Under the cabinets of a tracked robot, this panel covers the right rear quarter of the deck, right being as seen from in front; 12 are needed a year. Distances are out from the centre line, then back from mid-length: M5 screws enter the frame at (430; 305, 630 and 980), and a plinth of 50 mm rails, 725 mm square and centred at (0; 642.5), stands on the panel with about 300 kg, bolted at (260; 305 and 980) into nuts whose heads, 15 mm across and 1.5 mm high, lie on the frame. Cables up to 20 mm thick come down between 36 and 255 out and 877 and 913 back, the next panel ends at 254 back, the flared end runs from (563; 880) to (535; 1110), and the side skirt's top is 592 out and 28 mm below the deck.

The plinth presses this panel onto the frame's beams, so the sheet only has to be flat and thicker than the nut heads under it. Two millimetres of DC01 does both. Two 18 mm holes clear the 15 mm heads, which then stay 0.5 mm below the surface, and the plinth sits on the sheet and not on the nuts.

The cables pass one window, 257 by 90 mm with 10 mm corner radii. A single opening lets fitted plugs through, which a row of close holes would not, and inside its trim it leaves 14 mm beside the thickest cable. A bare edge would lie only 11 mm from the nearest cable, 14 mm thick, on a machine that shakes, and could cut through its sheath. So rubber edge trim for 2 mm sheet, 3 mm thick over the edge, is glued all round the window before the cables are drawn in, and a cable that swings across the last 8 mm meets rubber. The trim has no steel core, so that it follows the 10 mm corners, and each panel takes 0.68 m.

The three frame screws sit outside the plinth, where a key reaches them, in 6.6 mm holes that forgive a welded frame. The outer edge is bent down at 45° by 26 mm and ends just above the skirt, which sheds rain and stiffens the edge. The panel can't be lifted without the plinth, which I accept because nothing beneath it needs regular service.

The part in build123d (millimetres):

```python
"""Right rear deck: x is out, y is back, and z is up from the ground, with the deck's top at 680."""

import math
from functools import cache
from build123d import *

RIVET_NUT = (11, 15, 1.5, 16)
CUT = Mode.SUBTRACT
TOP = Plane.XY


def minus_y(x=0, z=0):
    """Faces -y; its sketch axes are x and z."""
    return Plane(origin=(x, 0, z), x_dir=(1, 0, 0), z_dir=(0, -1, 0))


def grid(us, vs):
    return [(u, v) for u in us for v in vs]


def rect(u0, u1, v0, v1, r=0):
    return [(u0, v0, r), (u1, v0, r), (u1, v1, r), (u0, v1, r)]


def outline(corners):
    """A closed wire through corners (u, v) or (u, v, radius or -chamfer)."""
    spans = []
    for before, corner, after in zip(corners[-1:] + corners[:-1], corners, corners[1:] + corners[:1]):
        here, size = Vector(*corner[:2]), corner[2] if len(corner) > 2 else 0
        back, on = (Vector(*before[:2]) - here).normalized(), (Vector(*after[:2]) - here).normalized()
        half = math.radians(back.get_angle(on)) / 2
        leg = size / math.tan(half) if size > 0 else -size
        crown = here + (back + on).normalized() * (size / math.sin(half) - size) if size > 0 else None
        spans.append((here + back * leg, crown, here + on * leg))
    edges = []
    for (start, crown, end), following in zip(spans, spans[1:] + spans[:1]):
        if crown is not None:
            edges.append(Edge.make_three_point_arc(start, crown, end))
        elif (end - start).length > 1e-6:
            edges.append(Edge.make_line(start, end))
        if (following[0] - end).length > 1e-6:
            edges.append(Edge.make_line(end, following[0]))
    return Wire(edges)


def face_of(shape):
    return Face(shape if isinstance(shape, Wire) else outline(shape))


def prism(shape, low, high, at=TOP, mode=Mode.ADD):
    """Extrudes an outline between two heights over a plane."""
    extrude(at.offset(low) * face_of(shape), high - low, dir=at.z_dir, mode=mode)


def block(x0, x1, y0, y1, z0, z1, r=0, mode=Mode.ADD):
    prism(rect(x0, x1, y0, y1, r), z0, z1, mode=mode)


def rounds(points, d, low, high, at=TOP, mode=Mode.ADD):
    with Locations(*[at.location * Pos(u, v, (low + high) / 2) for u, v in points]):
        Cylinder(d / 2, high - low, mode=mode)


def drill(points, d, low, high, at=TOP):
    rounds(points, d, low, high, at, CUT)


def band(path, t, r):
    """The section of a bent sheet: path is one face, the metal lies to its left, r is the inner bend radius."""
    points = [Vector(*p) for p in path]
    lefts = [Vector(0, 0, 1).cross((b - a).normalized()) for a, b in zip(points, points[1:])]
    near, far = [], []
    for k, p in enumerate(points):
        a, b = lefts[max(k - 1, 0)], lefts[min(k, len(lefts) - 1)]
        q, turn = p + (a + b) * (t / (1 + a.dot(b))), a.cross(b).Z
        radii = (0, 0) if abs(turn) < 1e-9 else (r + t, r) if turn > 0 else (r, r + t)
        near.append((p.X, p.Y, radii[0]))
        far.append((q.X, q.Y, radii[1]))
    return near + far[::-1]


ARM_Z = 678
DECK, SKIN, HALF_LENGTH = 680, 2, 1110
CORNER_X = 535
BEAM_YS = (-980, -20, 225, 305, 630, 980)
BEAM_SCREWS, PLINTH_BOLT = (200, 315, 430), 260
RAIL_X = 560
SKIRT_X = RAIL_X + 32
SHOULDER_DROP = 26
SKIRT_TOP_Y = 872
DECK_SEAM = 255


def deck_screws(beams, xs):
    return grid(xs, [BEAM_YS[k] for k in beams])


REAR_DECK_SCREWS = deck_screws((3, 4, 5), BEAM_SCREWS[2:])
DECK_WINDOW = (850, 940)  # the rubber trim glued round its edge is left out
SHOULDER_X0 = SKIRT_X - SHOULDER_DROP


def deck_half(side, end, seam):
    """One quarter of the deck with its sloping shoulder, from the carrier's end to the seam."""
    way, edge = math.copysign(1, end), SHOULDER_X0 - 6
    low, high = sorted((way * SKIRT_TOP_Y, seam))
    path = [(side * SKIRT_X, DECK - SHOULDER_DROP), (side * SHOULDER_X0, DECK), (side * 2, DECK)]
    prism(band(path[::side], SKIN, SKIN), -high, -low, minus_y())
    prism([(side * 2, way * SKIRT_TOP_Y), (side * edge, way * SKIRT_TOP_Y), (side * (edge + 3), way * (SKIRT_TOP_Y + 8)), (side * CORNER_X, end, 6), (side * 2, end)], ARM_Z, DECK)


def rear_deck(side):
    with BuildPart() as deck:
        deck_half(side, HALF_LENGTH, DECK_SEAM + 1)
        drill([(side * x, y) for x, y in REAR_DECK_SCREWS], 6.6, ARM_Z, DECK)
        drill(deck_screws((3, 5), [side * PLINTH_BOLT]), RIVET_NUT[1] + 3, ARM_Z, DECK)
        block(*sorted((side * 18, side * 275)), *DECK_WINDOW, ARM_Z, DECK, r=10, mode=CUT)
    return deck.part


@cache
def make_right_rear_deck():
    return rear_deck(1)


result = make_right_rear_deck()
```
